Water and grit come in at the open flank of a parking robot, over a worm drive, and must not reach the electrics behind it. Please design the guard.

Take the worm's axis as datum, with lengths measured from midway between the two ribs that end its bay. The ribs' faces are at ±128.5 mm. Two bearing supports end 39 mm above the axis; each has an M5 thread on top, directly over the axis, at −85.5 and +65.5 mm. On the mirrored worm these two positions change sign.

Behind the worm, its grease case ends at 55.5 mm and the electronics begin at 64.5 mm. The steel bed under the worm ends at 56.5 mm, and its top is 43 mm below the axis. The chassis floor is 55 mm below the axis, and the deck's underside 45 mm above. Toward the flank there is room for 41 mm. It carries no load. It comes off whenever the worm is serviced. 400 a year.

There are only 9 mm between grease case and electronics, which suits a sheet wall. One 2 mm aluminium sheet, laser-cut and folded once to an L, makes both roof and wall, and won't rust when wet.

The roof lies on the supports at 39 mm and ends at 41 mm, so a button-head screw still fits under the deck. It reaches 37 mm past the axis toward the flank. The wall's outer face stands 59.5 mm behind the axis, clear of both neighbours and with 1 mm between wall and bed, and stops 5 mm above the floor.

At 253 mm long, it leaves 2 mm at each rib, so that it lifts straight out. Four 5.5 mm holes, at ±65.5 and ±85.5 mm, serve two screws. The same cover then fits either worm, and there is no left and right version to stock.

The aluminium alone would stop splashes but not keep all water and grit from the electrics: 2 mm stay open at each rib, 5 mm at the floor and 4 mm under the deck. So a soft closed-cell rubber sheet, 259 x 102 mm and 3 mm thick, is glued to the wall's outer face. The opening between ribs, floor and deck is 257 x 100 mm, so the rubber's edges press 1 mm against all four and close it. The rubber ends 62.5 mm behind the axis, 2 mm short of the electronics, and its edges give way as the cover is lifted out. It is cut as a piece of its own and glued on after folding, so the model shows only the aluminium.

The model, in FreeCAD:

```python
"""Worm cover."""

import math
import FreeCAD as App
import Part
from FreeCAD import Vector

GROUND = 18
SHEET, BEND_R = 2, 2
BASE_T = 4
HEAVY_RIB_T = 8
FLOOR = GROUND + 1 + BASE_T
INNER_RIB_Y = 79
OUTER_RIB_Y = 344
BED_X = 302
PIVOT_X = 490
PIVOT_Y = 200
ARM_Z = 60
ARM_T = 36
WORM_MODULE = 5
WHEEL_TEETH = 40
WORM_D = 63
SECTOR_R = WORM_MODULE * WHEEL_TEETH / 2
WORM_CENTRES = SECTOR_R + WORM_D / 2
WORM_X, WORM_Z = PIVOT_X - WORM_CENTRES, ARM_Z + ARM_T / 2
SUPPORT_TOP = 39
WORM_COVER_SCREWS, WORM_COVER_LIP, WORM_COVER_GAP = (-70, 81), 37, 2
CLEARANCE = {3: 3.4, 4: 4.5, 5: 5.5, 6: 6.6, 8: 9, 10: 11}


def drilled(shape, places, d, depth):
    """Cuts a hole down the -z of each place."""
    return shape.cut([Part.makeCylinder(d / 2, depth, place, Vector(0, 0, -1)) for place in places])


def folded(path, thickness, radius):
    """The section of a sheet whose outer face follows the corners of path, along -x and then down; radius is the inner one."""
    lip, corner, foot = path
    outer = radius + thickness
    centre = corner + Vector(outer, 0, -outer)
    slant = Vector(-math.sqrt(0.5), 0, math.sqrt(0.5))
    up, back = Vector(0, 0, 1), Vector(-1, 0, 0)
    lip_in = lip - up * thickness
    foot_in = foot - back * thickness
    return Part.Face(Part.Wire([
        Part.LineSegment(lip, centre + up * outer).toShape(),
        Part.Arc(centre + up * outer, centre + slant * outer, centre + back * outer).toShape(),
        Part.LineSegment(centre + back * outer, foot).toShape(),
        Part.LineSegment(foot, foot_in).toShape(),
        Part.LineSegment(foot_in, centre + back * radius).toShape(),
        Part.Arc(centre + back * radius, centre + slant * radius, centre + up * radius).toShape(),
        Part.LineSegment(centre + up * radius, lip_in).toShape(),
        Part.LineSegment(lip_in, lip).toShape(),
    ]))


WORM_COVER_BACK = BED_X - 1 - SHEET - WORM_X
WORM_COVER_PATH = [(WORM_COVER_LIP, SUPPORT_TOP + SHEET), (WORM_COVER_BACK, SUPPORT_TOP + SHEET), (WORM_COVER_BACK, FLOOR + 5 - WORM_Z)]
WORM_COVER_Y = (INNER_RIB_Y + HEAVY_RIB_T + OUTER_RIB_Y) / 2
WORM_COVER_HALF = OUTER_RIB_Y - WORM_COVER_GAP - WORM_COVER_Y
WORM_COVER_HOLES = [s * (PIVOT_Y + y - WORM_COVER_Y) for y in WORM_COVER_SCREWS for s in (-1, 1)]  # it fits either worm


def make_worm_cover():
    """It roofs the worm, and from rib to rib it walls the electrics off from the open flank."""
    # A soft rubber sheet, 259 x 102 x 3, is glued to the wall's outer face and closes the gaps round it; it is not drawn
    section = folded([Vector(x, -WORM_COVER_HALF, z) for x, z in WORM_COVER_PATH], SHEET, BEND_R)
    cover = section.extrude(Vector(0, 2 * WORM_COVER_HALF, 0))
    return drilled(cover, [Vector(0, y, SUPPORT_TOP + SHEET) for y in WORM_COVER_HOLES], CLEARANCE[5], SHEET)


result = make_worm_cover()
Part.show(result)
```
